Small gear wanted for a servo motor that spins a robot's tool plate.

Measure everything from the shoulder of the motor's shaft. The shaft is 35 mm in diameter and 75 mm long, with a 10 mm wide key and an M12 thread in its end. A washer 52 mm across goes under that screw. The mating gear has 73 teeth of module 3, occupies 50 to 74 mm from the shoulder, and runs 157.5 mm from the motor's axis.

The motor is pulled out with your gear still on it, through a 106 mm hole. Torque is 28 N m, 56 N m for moments, at almost 3,000 rpm in either direction, in grease. 30 pieces a year.

The centre distance settles the teeth: 2 × 157.5 / 3 − 73 = 32. Their tips measure 102 mm, so the pinion clears the 106 mm hole by 2 mm all round.

The teeth sit at the shaft's far end, 28 mm wide against the mating gear's 24, so they cover it even if the two are 2 mm out of line. A plain 55 mm hub fills the 48 mm back to the shoulder. The whole pinion is 76 mm long, 1 mm longer than the shaft, so the end washer clamps the pinion and not the shaft.

At 56 N m the teeth carry 56 / 0.048 = 1.2 kN, about 45 N/mm² in bending. Speed and reversals make wear the concern, so it is case-hardening steel 16MnCr5: turned, broached for the key, hobbed, hardened, and ground in the bore.

The model, in build123d:

```python
"""Axis 6 pinion. z = 0 is the shoulder of the motor's shaft, and the shaft points toward -z; the motor's flange face lies at z = 5."""

import math
from typing import NamedTuple
from build123d import *

WRIST_MODULE = 3
WRIST_TEETH = {4: (21, 73), 5: (21, 73), 6: (32, 73)}  # pinion, gear
BACKLASH = 0.2
PLATE_X = -567
WRIST_GEAR_X, WRIST_GEAR_W = {4: -456, 5: -484, 6: -512}, 24


class Motor(NamedTuple):
    """Flange face at z = 0, body toward +z, plugs toward +x."""
    side: float
    length: float
    cap: tuple
    pilot: float
    circle: float
    shaft: float
    plug_z: float
    newton_metres: float
    kg: int


WRIST_MOTOR = Motor(176, 300, (96, 50), 114.3, 200, 35, 186, 28, 26)
MOTOR_SHOULDER = 5
KEYS = {30: (8, 3.3), 35: (10, 3.3), 42: (12, 3.3), 55: (8, 3.3), 60: (18, 4.4), 80: (8, 3.3), 160: (20, 4.9)}  # DIN 6885 sections: width, depth in the hub; the thin-walled 55, 80 and 160 take smaller keys than its table
ADD = Mode.ADD
CUT = Mode.SUBTRACT


def polar(r, degrees):
    return r * math.cos(math.radians(degrees)), r * math.sin(math.radians(degrees))


def outline(points):
    """A sketch through corners (u, v); a third number rounds that corner."""
    area = sum(a[0] * b[1] - a[1] * b[0] for a, b in zip(points, [*points[1:], points[0]]))
    face = Face(Wire.make_polygon([p[:2] for p in (points if area > 0 else points[::-1])]))
    for u, v, r in (p for p in points if len(p) == 3 and p[2] > 0):
        face = face.fillet_2d(r, [face.vertices().sort_by_distance((u, v, 0))[0]])
    return face


def rectangle(u0, u1, v0, v1, r=0):
    return outline([(u0, v0, r), (u1, v0, r), (u1, v1, r), (u0, v1, r)])


def prism(sketch, at, start, stop, draft=0, mode=ADD):
    """Extrudes the sketch along the plane's normal from start to stop; with draft it narrows on the way."""
    rise = Vector(0, 0, abs(stop - start))
    sketch = sketch if sketch.normal_at().Z > 0 else -sketch
    solid = Solid.extrude_taper(sketch, rise, draft) if draft else Solid.extrude(sketch, rise)
    add(at.offset(start).location * (solid if stop > start else solid.mirror(Plane.XY)), mode=mode)


def turned(profile, at=Plane.XY, mode=ADD):
    """Revolves corners (radius, height) about the plane's normal."""
    revolve(Plane(at.origin, at.x_dir, -at.y_dir) * outline(profile), Axis(at.origin, at.z_dir), mode=mode)


def stepped(steps, bore=0, lead=0.5):
    """The profile of a turned piece from (diameter, from, to) steps, its ends chamfered."""
    profile = [(d / 2, z) for d, *ends in steps for z in ends]
    (r0, z0), (r1, z1), r = profile[0], profile[-1], bore / 2
    outside = [(r0 - lead, z0), (r0, z0 + lead), *profile[1:-1], (r1, z1 - lead), (r1 - lead, z1)]
    return outside + ([(r + lead, z1), (r, z1 - lead), (r, z0 + lead), (r + lead, z0)] if bore else [(0, z1), (0, z0)])


def machine(*features):
    add([solid for feature in features for solid in feature.waste()], mode=CUT)


class Gear(NamedTuple):
    """A hobbed wheel: hub holds the other steps of its turned profile, teeth stand between the two heights of band. A gap and the keyway lie on +x."""
    module: float
    teeth: int
    band: tuple
    hub: list  # (diameter, from, to) below and above the teeth
    bore: float
    grip: float = 0
    shoulder: tuple = None  # bore and height of the step that a bearing stands on

    @property
    def tip(self):
        return self.module * (self.teeth + 2)

    @property
    def steps(self):
        return sorted([(self.tip, *self.band), *self.hub], key=lambda step: step[1])

    @property
    def ends(self):
        return self.steps[0][1], self.steps[-1][2]


def pinion(module, teeth, motor, length, width):
    return Gear(module, teeth, (-length, width - length), [(motor.shaft + 20, width - length, 0)], motor.shaft)


WRIST_PINIONS = {axis: pinion(WRIST_MODULE, WRIST_TEETH[axis][0], WRIST_MOTOR, x + WRIST_GEAR_W + 2 - PLATE_X - MOTOR_SHOULDER, WRIST_GEAR_W + 4) for axis, x in WRIST_GEAR_X.items()}


def half_gap(module, teeth, r, backlash):
    """Half the angle of a tooth gap at radius r, in degrees, for a 20 degree involute."""
    pressure = math.radians(20)
    roll = math.acos(min(1, module * teeth / 2 * math.cos(pressure) / r))
    return math.degrees((math.pi / 2 + backlash / module) / teeth - (math.tan(pressure) - pressure) + math.tan(roll) - roll)


def hobbed_gap(module, teeth, r):
    """Near the root the corner of the hob's tooth shapes the gap."""
    radius = module * teeth / 2
    root, corner = radius - 1.25 * module, 0.3 * module + BACKLASH / 2
    along = math.sqrt(max(0, r * r - root * root))
    fillet = math.degrees(math.atan2(along, root) - (along - corner) / radius)
    return fillet if along < 1.25 * module / math.tan(math.radians(20)) else half_gap(module, teeth, r, BACKLASH)


def toothed(module, teeth):
    root, tip, pitch = module * (teeth / 2 - 1.25), module * (teeth / 2 + 1), 360 / teeth
    flank = [(r, hobbed_gap(module, teeth, r)) for r in (root + (tip - root) * (k / 6) ** 1.5 for k in range(7))]
    edges = []
    for gap in (k * pitch for k in range(teeth)):
        rising, falling = [Vector(polar(r, gap + a)) for r, a in flank], [Vector(polar(r, gap + pitch - a)) for r, a in flank[::-1]]
        edges += [Edge.make_three_point_arc(polar(root, gap - flank[0][1]), polar(root, gap), rising[0]), Edge.make_spline(rising),
                  Edge.make_three_point_arc(rising[-1], polar(tip, gap + pitch / 2), falling[0]), Edge.make_spline(falling)]
    return Wire(edges)


def keyway(bore):
    width, depth = KEYS[bore]
    return rectangle(0, bore / 2 + depth, -width / 2, width / 2)


def gear_blank(gear, rim):
    """The turned profile, with the toothed band at the diameter rim."""
    profile = stepped([(min(d, rim) if d == gear.tip else d, *ends) for d, *ends in gear.steps], gear.bore - gear.grip, 0.3)
    if gear.shoulder:
        d, z = gear.shoulder
        profile = [*profile[:-2], ((gear.bore - gear.grip) / 2, z), (d / 2, z), (d / 2, gear.ends[0])]
    return profile


gear = WRIST_PINIONS[6]
holes = None

root = gear.module * (gear.teeth - 2.5)
with BuildPart() as wheel:
    turned(gear_blank(gear, root - 1))
    if not gear.shoulder:
        prism(keyway(gear.bore), Plane.XY, *gear.ends, mode=CUT)
    if holes:
        machine(holes)
    prism(Face(toothed(gear.module, gear.teeth), [Wire.make_circle(root / 2 - 2)]), Plane.XY, *gear.band)

result = wheel.part
```
